The gears of a scroll chuck need a lid at the back that keeps chips out and stops the scroll from dropping away from the jaws; the gears' own thrust pushes the scroll forwards, so the lid carries little more than the scroll's weight and knocks. From the chuck's back face, a flange's spigot fills the first 3 mm; the lid sits in a 98 mm cavity round a 45.97 mm hub, whose end is at 7.5 mm, can be tapped, and has a 30 mm bore that must stay open. The scroll's flat back is at 34.3 mm, between diameters of 46 and 61 mm, while two opposite pinions lie at 22.5 mm, with 11.95 mm stubs entering the hub, teeth from 31 mm outwards and a largest diameter of 27.95 mm. Yearly need: 800.

The lid has two jobs at two depths, so it is a thin disc with a tall skirt. I cast it in iron and turn both sides; from solid bar, most of the metal would become chips.

The disc fills the room from 3.5 to 7.5 mm. It clears the spigot by 0.5 mm and the pinions by 1 mm. At 97.7 mm across, it leaves a gap of only 0.15 mm all round.

The skirt slides over the hub and ends at 34.2 mm, 0.1 mm short of the scroll, which can turn but not drop back. Its outside is 56 mm, 3 mm clear of the pinions' teeth.

The pinions' stubs cross the skirt. Two notches 14 mm wide, open towards the scroll, let the cover go on after they are in.

Three M3 screws on a 38 mm circle hold it to the hub's end, midway between bore and outside. Their heads are countersunk, because the spigot leaves no room for them.

The part in OpenSCAD (millimetres):

```openscad
// Chuck cover. Shuts the gears in; its skirt keeps the scroll against the body.

$fn = 192;
eps = 0.01;

RECESS_DEPTH = 3.5;
CHUCK_SCREWS = [90, 210, 330];
CHUCK_BORE = 30;
CAVITY_D = 98;
HUB_D = 46;
HUB_Z = 7.5;
COVER_PCD = 38;
SKIRT_D = 56;
NOTCH_W = 14;
PINION_Z = 22.5;
SCROLL_THRUST_Z = 34.3;

COVER_D = CAVITY_D - 0.3;
SKIRT_BORE = HUB_D + 0.3;
SKIRT_Z = SCROLL_THRUST_Z - 0.1;
NOTCH_Z = PINION_Z - NOTCH_W / 2;

SCREW_R = 1.7;
SCREW_HEAD_R = 3.36;


// A solid of revolution about z from [diameter, z].
module turned(profile) {
    rotate_extrude()
        polygon([for (p = profile) [p[0] / 2, p[1]]]);
}

// A screw hole up from z = 0, with a 90 degree countersink at the bottom.
module countersunk_hole(r, head_r, depth) {
    translate([0, 0, -eps]) {
        cylinder(r = r, h = depth + 2 * eps);
        cylinder(r1 = head_r + eps, r2 = r, h = head_r - r + eps);
    }
}


difference() {
    turned([[CHUCK_BORE, RECESS_DEPTH], [COVER_D, RECESS_DEPTH], [COVER_D, HUB_Z], [SKIRT_D, HUB_Z], [SKIRT_D, SKIRT_Z],
            [SKIRT_BORE, SKIRT_Z], [SKIRT_BORE, HUB_Z], [CHUCK_BORE, HUB_Z]]);

    translate([-COVER_D / 2, -NOTCH_W / 2, NOTCH_Z])
        cube([COVER_D, NOTCH_W, SKIRT_Z]);

    for (a = CHUCK_SCREWS)
        rotate([0, 0, a])
            translate([COVER_PCD / 2, 0, RECESS_DEPTH])
                countersunk_hole(SCREW_R, SCREW_HEAD_R, HUB_Z - RECESS_DEPTH);
}
```
